- Stub axle for one wheel of a toy; each wheel has its own.
- Positions from the axle's inner end: inner bearing to 5.4 mm; a pressed-on gear or retaining collar from 5.7 to 13.0 mm; outer bearing from 13.3 to 24.5 mm; wheel hub from 25.5 mm, with its blind hole ending at 38 mm.
- All these neighbours are plastic mouldings, and their bores will follow the axle's diameters.
- The tyre's centre is at 35.6 mm. Worst load there is 28 N, when a child leans on the toy. Drive torque reaches 74 mN·m.
- Assembly: the axle goes outward through the outer bearing, then the wheel is pressed on against an anvil at the inner end.
- Indoor use, 240,000 a year.

The load hangs 35.6 − 24.5 = 11.1 mm outside the bearing, so the bending moment is 28 × 11.1 = 310 N·mm. In a 4 mm round that is 49 MPa, which plain low-carbon steel takes with ease.

Plastic hubs pressed on smooth steel could creep loose under drive torque, so both grips need a knurl. The wheel's knurl has to pass through the outer bearing first. I therefore step the outer end down to 3.5 mm, where a knurl raised by 0.2 mm still clears a bore made for 4 mm. The step starts at 29.8 mm, inside the wheel hub, so the exposed length keeps its full section.

Straight knurls of 24 ridges are rolled on: 4.2 mm across from 6 to 12.7 mm for the gear or collar, and 3.7 mm across from 31 to 37.5 mm for the wheel. Both stay clear of the bearings' running faces.

Both ends are pointed by 0.3 mm to start the presses. The 38 mm blank is headed from 4 mm wire, which wastes almost nothing at this quantity, and nickel plating keeps rust off.

CAD program (CadQuery, mm):

```python
"""Axle, along z: its inner end, from which the brief measures, lies at z = 47, and its wheel end at z = 85."""

import math
import cadquery as cq

AXLE_D, AXLE_END_D, AXLE_FROM, AXLE_STEP, AXLE_TO, AXLE_POINT = 4, 3.5, 47, 76.8, 85, 0.3
KNURL_H, KNURL_RIDGES = 0.1, 24
# Radius under the ridges, start and end: for the gear or collar, and for the wheel
KNURLS = [(AXLE_D / 2, AXLE_FROM + 6, AXLE_FROM + 12.7), (AXLE_END_D / 2, AXLE_FROM + 31, AXLE_FROM + 37.5)]


def axle_profile():
    """Radius and height of each corner."""
    r, end_r = AXLE_D / 2, AXLE_END_D / 2
    return [(0, AXLE_FROM), (r - AXLE_POINT, AXLE_FROM), (r, AXLE_FROM + AXLE_POINT), (r, AXLE_STEP), (end_r, AXLE_STEP + 2 * (r - end_r)),
            (end_r, AXLE_TO - AXLE_POINT), (end_r - AXLE_POINT, AXLE_TO), (0, AXLE_TO)]


def knurl(r, start, end):
    """A star-shaped prism, whose points stand out of a shaft of radius r as straight ridges."""
    points = []
    for k in range(2 * KNURL_RIDGES):
        radius, angle = r + KNURL_H * (-1) ** k, math.pi * k / KNURL_RIDGES
        points.append((radius * math.cos(angle), radius * math.sin(angle)))
    return cq.Workplane("XY", origin=(0, 0, start)).polyline(points).close().extrude(end - start)


def make_axle():
    axle = cq.Workplane("XZ").polyline(axle_profile()).close().revolve(360, (0, 0, 0), (0, 1, 0))
    for place in KNURLS:
        axle = axle.union(knurl(*place))
    return axle


result = make_axle()
```
